A driverless pallet truck needs a band round the foot of its body to carry a bonded safety bumper; 300 are needed a year. It goes round the edge of a 20 mm steel base plate that lies 100 to 120 mm above the floor. The plate is 858 mm wide. Its front edge is straight to 231 mm either side of centre, then runs back at 30° to the sides, with corners of R128 and R38.

Measured back from the front edge and up from the floor, the bumper is 28 mm high, centred at 107, and ends at 340. Its end caps take an M4 screw at 362/107 on each side, and its lead enters on the left at 334/107. Behind these the base plate's edge is cut back by 12 mm, from 325 to 371 on each side. An M4 screw at 362/128 holds each side panel. The front cover starts at 138. An obstacle can press on the bumper with 2.5 kN, the drive's peak push. Use is indoors.

The bumper needs a smooth, unbroken surface to stick to, so the skirt is one strip of 2 mm DC01, about 1.43 m long when flat. It is laser-cut with all its holes and bent round the four corners. The inner radii are 128 and 38 mm, so it lies against the base plate's edge for welding.

It runs from 91 to 137 mm above the floor. That covers the bumper's 93 to 121 and leaves a 1 mm seam under the front cover. The 20 mm plate edge stands behind most of the bumper's height, so a 2.5 kN push goes into the plate and the sheet can stay thin.

The sides end 374 mm back, 12 mm past the last screws. The end caps' screws get 5.4 mm holes for clinch nuts, since 2 mm sheet is too thin to tap. The panel screws pass through 4.5 mm holes, and the lead has a 6 mm hole on the left only.

The part in FreeCAD (millimetres):

```python
"""Skirt.

x runs across, with the left, as seen from the front, at -x; z runs up from the floor.
y runs back from 26 mm ahead of the base plate's front edge, so 362 mm behind that edge is y = 388.
"""

import math
import FreeCAD as App
import Part
from FreeCAD import Vector

SIDES = (-1, 1)  # left, right
HALF = 431
NOSE = 24
FACET = 30  # the facets beside the front
CORNER_Y, CORNER_R = 139, 40
CREASE_FOOT_R = 130
SKIRT_Z = 91
SEAM_Z = 137
PANEL = 2
BUMPER_Z, BUMPER_H, BUMPER_END, END_CAP = 93, 28, 366, 32
TONGUE_Y, TONGUE_Z, SKIRT_END = 388, 128, 400
BUMPER_LEAD = (BUMPER_END - 6, BUMPER_Z + BUMPER_H / 2)
CLEAR = {3: 3.4, 4: 4.5, 5: 5.5, 6: 6.6, 8: 9, 10: 11}
CLINCH_HOLE = 5.4  # for M4 self-clinching nuts
Z = Vector(0, 0, 1)


def outline(corners):
    """A polygon of (x, y, corner radius)."""
    spots, ends, arcs = [Vector(x, y, 0) for x, y, r in corners], [], []
    for k, (x, y, r) in enumerate(corners):
        here = spots[k]
        back = (spots[k - 1] - here).normalize()
        on = (spots[(k + 1) % len(spots)] - here).normalize()
        half = back.getAngle(on) / 2
        start = here + back * (r / math.tan(half))
        end = here + on * (r / math.tan(half))
        ends.append((start, end))
        if r:
            middle = here + (back + on).normalize() * (r / math.sin(half) - r)
            arcs.append([Part.Arc(start, middle, end).toShape()])
        else:
            arcs.append([])
    edges = []
    for k in range(len(spots)):
        edges.append(Part.LineSegment(ends[k - 1][1], ends[k][0]).toShape())
        edges.extend(arcs[k])
    return Part.Face(Part.Wire(edges))


def folded(path, t):
    """Section of a sheet with left-hand bends: one face follows the path, the metal lies to its left. The third number is that bend's inner radius, 0 at the ends."""
    spots = [Vector(x, y, 0) for x, y, r in path]
    lefts = [Z.cross(b - a).normalize() for a, b in zip(spots, spots[1:])]
    near, far = [], []
    for k, here in enumerate(spots):
        a, b = lefts[max(k - 1, 0)], lefts[min(k, len(lefts) - 1)]
        inner = path[k][2]
        there = here + (a + b) * (t / (1 + a.dot(b)))
        near.append((here.x, here.y, inner + t if inner else 0))
        far.append((there.x, there.y, inner))
    return outline(near + far[::-1])


def side_hole(s, y, z, d):
    """Cutter for a hole through the side panel."""
    return Part.makeCylinder(d / 2, PANEL + 2, Vector(s * (HALF + 1), y, z), Vector(-s, 0, 0))


# right half of the outline: crease, corner, back end
half = [
    (HALF - (CORNER_Y - NOSE) / math.tan(math.radians(FACET)), NOSE, CREASE_FOOT_R - PANEL),
    (HALF, CORNER_Y, CORNER_R - PANEL),
    (HALF, SKIRT_END, 0),
]
section = folded([(-x, y, r) for x, y, r in half[::-1]] + half, PANEL)
section.translate(Vector(0, 0, SKIRT_Z))
skirt = section.extrude(Vector(0, 0, SEAM_Z - SKIRT_Z))

holes = []
for s in SIDES:
    holes.append(side_hole(s, TONGUE_Y, TONGUE_Z, CLEAR[4]))
    holes.append(side_hole(s, BUMPER_END + END_CAP - 10, BUMPER_Z + BUMPER_H / 2, CLINCH_HOLE))
holes.append(side_hole(-1, *BUMPER_LEAD, 6))

result = skirt.cut(holes)
Part.show(result)
```
